Four of these join a shaker's moving carrier to the platform above it, through holes in a fixed cover. Datum: z = 0 is the floor of the carrier's pocket.

- Pocket: 2 mm deep, 8.4 × 10.6 mm at its floor, with an M4 screw from below reaching 5 mm in. The part must not turn when its screws are tightened.
- Platform: underside at z = 31.6, held by an M4 screw reaching 6 mm in.
- Cover: a 17 mm hole from z = 5.3 to 12.1. The part circles in it with 2 mm radius and needs at least 1 mm of clearance.
- A rubber drip disc, bore 8.5 mm, is stretched on with its underside at z = 17.1 and must not slip down.
- Load: 20 N sideways at the top, at 13 Hz.
- It carries the platform's earth connection and gets wet with water and alcohol.
- 12,000 a year.

Earth current has to pass through both end faces, and liquid runs down the sides. Paint would break the first and plain steel would rust, so the post is bare 303 stainless steel, turned from bright bar.

The bar's 10 mm diameter stays as it is and leaves at least 2 mm of metal round the M4 threads, even at the flats. In the cover's hole it keeps 8.5 − 5 − 2 = 1.5 mm. From z = 17.1 upward it is turned down to 9 mm. The drip disc is stretched onto this neck and rests on the step.

Two flats, 8 mm apart and 3 mm long, are milled at the foot. They fit the pocket and stop the post from turning, so no wrench is needed under the platform. Both ends are tapped 8.5 mm deep. At the flats, 20 × 31.6 / 80 gives 8 MPa.

The part in build123d (millimetres):

```python
"""Post."""

from math import radians, tan
from build123d import *

TABLE_Z = 100
TABLE_T = 1.5
DIMPLE_H = 3
SHOULDER_Z, PIN_Z, SUNK = 38, 18, 0.1  # together they give the height of the carrier's underside in the shaker
CARRIER_Z = SHOULDER_Z + PIN_Z - SUNK
CARRIER_H = 10
LEAD_IN = 0.4
POST_D = 10
POST_NECK_D = 9
POST_FLATS, POST_FLAT_L, POST_SUNK = 8, 3, 2  # two flats in a pocket of the carrier keep a post from turning
POST_Z = CARRIER_Z + CARRIER_H - POST_SUNK
POST_L = TABLE_Z - TABLE_T - DIMPLE_H - POST_Z
SLINGER_Z = 81
THREAD_DEPTH = 8.5  # blind M4 holes
UP = (Align.CENTER, Align.CENTER, Align.MIN)


def lean(height, angle):
    return height * tan(radians(angle))


TAP_DRILL, TAP_RUNOUT = {3: 2.5, 4: 3.3, 8: 6.8}, {3: 0.9, 4: 1.2}


def tapped_hole(d, depth):
    """A blind thread down from z = 0, with its pilot hole and drill point."""
    r, floor = TAP_DRILL[d] / 2, -depth - TAP_RUNOUT[d]
    with BuildPart() as hole:
        with BuildSketch(Plane.XZ):
            Polygon((0, 0), (0, floor - lean(r, 20)), (r, floor), (r, -depth), (d / 2, -depth), (d / 2, 0), align=None)
        revolve(axis=Axis.Z)
    return hole.part


with BuildPart() as post:
    Cylinder(POST_D / 2, SLINGER_Z - POST_Z, align=UP)
    Cylinder(POST_NECK_D / 2, POST_L, align=UP)
    chamfer(post.edges().group_by(Axis.Z)[0] + post.edges().group_by(Axis.Z)[-1], LEAD_IN)
    with GridLocations(POST_FLATS + POST_D, 0, 2, 1):
        Box(POST_D, POST_D, POST_FLAT_L, align=UP, mode=Mode.SUBTRACT)
    with Locations(Pos(0, 0, POST_L), Rot(X=180)):
        add(tapped_hole(4, THREAD_DEPTH), mode=Mode.SUBTRACT)

result = post.part
```
